Worn on a shirt, this plate carries three geared wheels and two side links. Datum: middle wheel axis, front face z = 0, Y up.

- Wheel axes: (0, 0) and (±43.1, -8.4) mm; tip radii 26.9 and 20.9.
- Each wheel's post has a 7.6 mm hexagonal foot and a 10 mm, 90° head, its back at z = -3.8. Corners point to -11° (middle), 79° (+X side) and 90.3° (-X side).
- Discs under them, radius 21.2 (middle) and 15, reach z = -1.1. The middle disc has a 204° arc, radius 5.8 to 19.4, centred on 169°; stop it at ±90°.
- Links pivot behind (±83.3, 16) on 5 mm pins that grip 4.2 mm, swinging ±55°. Their lugs, radius 3.9 to 5.6 and 40° wide about +Y, enter the back by 0.8 mm.
- Two more 5 mm eyes at (±83.3, -36).
- Torque 0.06 N m. Room 200 x 90 mm. 50 a year.

The load is small, but three gear centres must stay put, so the middle is one body 6 mm thick. It is printed in PLA, flat on its back.

Discs of 32 and 23.3 mm radius, joined by a web, reach past the teeth of every wheel. The post heads end 3.8 mm down, which leaves them 2.2 mm clear of the shirt. Each disc gets a recess 1.4 mm deep. In the middle one stands a lug about 24° wide; in the disc's 204° arc that leaves 180° of travel, or ±90°.

The eyes are lightly loaded, so four lattice legs, 3.3 mm thick, reach out to them and save mass. The pads round the eyes are 4.2 mm, the pins' grip. Behind each upper eye an arc groove, 1 mm deep, ends the link's swing at 55° either way.

The model, in build123d:

```python
"""Chest plate. Three seats, and four lattice legs that end in eyes."""

import math
from build123d import *

PLAY = 0.25  # running fits, a side
KEY_PLAY = 0.15  # keyed, glued and staked fits, a side
LIFT = 0.4  # gap under every wheel
LEAD = 0.4  # lead-in chamfers
SEAT = 3.8  # from the front face to the back of the post heads
MODULE = 2
SPREAD = 1.9  # added to each centre distance: the shift, and 0.15 to 0.2 of backlash
LARGE, SMALL, WRIST = 24, 18, 14
FINGER = 22
LARGE_SMALL = MODULE * (LARGE + SMALL) / 2 + SPREAD
FOOT, FLANGE = 7.6, 10  # hexagon across flats, and the 90 degree head behind it
FLANGE_HIGH = (FLANGE - FOOT) / 2
GUIDE = {LARGE: 20.7, SMALL: 14.5, WRIST: 11, FINGER: 10.8}  # the discs under the wheels: mean radius of their rim
GUIDE_WALL = 1
GUIDE_FLOOR = 1.2
GUIDE_GAP = 0.3
GUIDE_Z = LIFT - GUIDE_GAP - GUIDE_FLOOR
RECESS = GUIDE_GAP - GUIDE_Z
ARC_HALF, ARC_IN, ARC_BACK = 102, 5.8, 1.3  # a lug in the middle disc's arc stops its wheel at SWING, and through the teeth the outer two at 4/3 of that
SWING = 90
STRUT = 0.9
CELL = 4.6
SLOT_WIDE = 2.3
WEAVE = 45
SLOT_LEAST = 1.8  # smaller remnants of a slot, in mm2, would print shut
SLOT_CORNER = 0.7  # the slots' corners are bevelled
SLOT_LONG = 2 * (CELL - STRUT) - SLOT_WIDE
CHEST_THICK, CHEST_PAD, CHEST_WEB = 6, 4.2, 3.3  # the seats, the eyes and the lattice legs, from the back
CHEST_RADIUS, CHEST_DROOP = 32, 11  # the outer wheels stand 11 degrees below the middle one
SEAT_X, SEAT_Y, SEAT_RADIUS = 43, -10, 23.3
BRIDGE_TOP, BRIDGE_BOTTOM, BRIDGE_BACK, BRIDGE_BLEND = 21, -22, 6, 8  # the web between the seats
LEG_STRAIGHT, LEG_SAG_X, PAD_LAP = 7, 14, 2
EYE_X, EYE_RISE, LEG_ANGLE, PAD_WIDE, PAD_BACK, EYE = 83.3, 26, 27, 14, 5.5, 5
FORK_SWING, STOP_IN, STOP_OUT, STOP_HIGH, STOP_ANGLE = 55, 3.9, 5.6, 0.8, 20  # stop lug behind each upper eye
UP = (Align.CENTER, Align.CENTER, Align.MIN)
DOWN = (Align.CENTER, Align.CENTER, Align.MAX)


def polar(radius, angle):
    return Vector(radius * math.cos(math.radians(angle)), radius * math.sin(math.radians(angle)))


def point(place, *xyz):
    return (place * Pos(*xyz)).position


def hexagon(flats):
    with BuildSketch() as section:
        RegularPolygon(flats / 2, 6, major_radius=False)
    return section.sketch


def sector(inner, outer, middle, half):
    with BuildSketch() as shape:
        with BuildLine():
            arcs = [CenterArc((0, 0), radius, middle - half, 2 * half) for radius in (inner, outer)]
            for end in (0, 1):
                Line(arcs[0] @ end, arcs[1] @ end)
        make_face()
    return shape.sketch


def guide_arc(size, half, inset=0, middle=180):
    return sector(ARC_IN + inset, GUIDE[size] - ARC_BACK - inset, middle, half)


def recess(size, stops=None, drop=0):
    """The room in a seat for the disc under a wheel. A lug in it lets the disc turn from one of the stops to the other."""
    with BuildPart() as room:
        Cylinder(GUIDE[size] + GUIDE_WALL / 2 + PLAY + KEY_PLAY, RECESS + drop, align=DOWN)
        if stops:
            low, high = sorted(stops)
            extrude(guide_arc(size, ARC_HALF - (high - low) / 2, PLAY, 180 + (high + low) / 2), RECESS + drop, dir=(0, 0, -1), mode=Mode.SUBTRACT)
    return room.part


def post_hole():
    """A hexagon through a seat, countersunk from behind to the post's head, with room for the glue."""
    head, deep = FLANGE / 2 + 0.05 + PLAY, FLANGE_HIGH + LEAD + PLAY
    with BuildPart() as hole:
        extrude(hexagon(FOOT + KEY_PLAY), -SEAT)
        with Locations((0, 0, -SEAT - PLAY)):
            Cone(head, head - deep, deep, align=UP)
            Cylinder(head, SEAT, align=DOWN)
    return hole.part


def lattice(field):
    """Slots in a basket weave, as far as they lie in the field."""
    box = field.bounding_box()
    reach = range(-math.ceil(box.diagonal / CELL / 2), math.ceil(box.diagonal / CELL / 2) + 1)
    cells = [Pos(box.center()) * Rot(0, 0, WEAVE) * Pos(i * CELL, j * CELL) * Rot(0, 0, 90 * (i + j)) for i in reach for j in reach]
    with BuildSketch() as slot:
        Rectangle(SLOT_LONG, SLOT_WIDE)
        chamfer(slot.vertices(), SLOT_CORNER)
    with BuildSketch() as slots:
        with Locations(*[cell for cell in cells if field.distance_to(cell.position) < SLOT_LONG / 2]):
            add(slot.sketch)
        add(field, mode=Mode.INTERSECT)
    return Sketch([face for face in slots.faces() if face.area > SLOT_LEAST])


CHEST_TURN = -CHEST_DROOP
CHEST_LAG = ((180 + 2 * CHEST_DROOP) % (360 / LARGE)) * LARGE / SMALL
CHEST_SEATS = {"middle": Rot(0, 0, CHEST_TURN),
               "left": Pos(polar(LARGE_SMALL, -CHEST_DROOP)) * Rot(0, 0, 80 + CHEST_TURN + 180 / SMALL),
               "right": Pos(polar(LARGE_SMALL, 180 + CHEST_DROOP)) * Rot(0, 0, 60 + CHEST_DROOP + 180 / SMALL + CHEST_LAG)}
UPPER_EYE = Pos(EYE_X, SEAT_Y + EYE_RISE)

level = Plane.XZ.offset(-SEAT_Y)
leg = UPPER_EYE * Rot(0, 0, LEG_ANGLE)
outer, inner = (point(leg, -PAD_BACK - LEG_STRAIGHT, side * PAD_WIDE / 2) for side in (1, -1))
with BuildSketch() as body:
    Circle(CHEST_RADIUS)
    with Locations((SEAT_X, SEAT_Y)):
        Circle(SEAT_RADIUS)
    Polygon((0, BRIDGE_BOTTOM), (SEAT_X - BRIDGE_BACK, SEAT_Y - SEAT_RADIUS + 1), (SEAT_X, SEAT_Y + SEAT_RADIUS - 0.2), (0, BRIDGE_TOP), align=None)
    mirror(about=Plane.YZ)
    fillet(body.vertices().filter_by(lambda corner: abs(Vector(corner).length - CHEST_RADIUS) < 0.01 and abs(corner.Y) > 1), BRIDGE_BLEND)
with BuildSketch() as pads:
    with Locations(leg):
        Circle(PAD_WIDE / 2)
        Rectangle(PAD_BACK, PAD_WIDE, align=(Align.MAX, Align.CENTER))
    mirror(about=level)
with BuildSketch() as legs:
    with BuildLine():
        root = (SEAT_X, SEAT_Y + SEAT_RADIUS - 1)
        ThreePointArc(root, (SEAT_X + LEG_SAG_X, SEAT_Y + SEAT_RADIUS - 0.8), outer)
        Polyline(outer, point(leg, -PAD_LAP, PAD_WIDE / 2), point(leg, -PAD_LAP, -PAD_WIDE / 2), inner)
        TangentArc((SEAT_X + SEAT_RADIUS + 0.6, SEAT_Y), inner, tangent=(0, 1))
        mirror(about=level)
        Line(root, (SEAT_X, 2 * SEAT_Y - root[1]))
    make_face()
with BuildSketch() as field:
    add(offset(legs.sketch, -STRUT, kind=Kind.INTERSECTION, mode=Mode.PRIVATE))
    add([body.sketch, pads.sketch], mode=Mode.SUBTRACT)
with BuildPart() as plate:
    back = Plane.XY.offset(-CHEST_THICK)
    with BuildSketch(back):
        add(legs.sketch)
        add(lattice(field.sketch), mode=Mode.SUBTRACT)
    extrude(amount=CHEST_WEB)
    with BuildSketch(back):
        add(pads.sketch)
    extrude(amount=CHEST_PAD)
    with Locations(UPPER_EYE, Pos(EYE_X, SEAT_Y - EYE_RISE)):
        Cylinder(EYE / 2, CHEST_THICK, align=DOWN, mode=Mode.SUBTRACT)
    with BuildSketch(back):
        with Locations(UPPER_EYE):
            add(sector(STOP_IN - PLAY, STOP_OUT + PLAY, 90, FORK_SWING + STOP_ANGLE))
    extrude(amount=STOP_HIGH + 0.2, mode=Mode.SUBTRACT)
    mirror(about=Plane.YZ)
    extrude(body.sketch, CHEST_THICK, dir=(0, 0, -1))
    for name, seat in CHEST_SEATS.items():
        with Locations(seat):
            add([post_hole(), recess(LARGE, (-SWING, SWING)) if name == "middle" else recess(SMALL)], mode=Mode.SUBTRACT)

result = plate.part
```
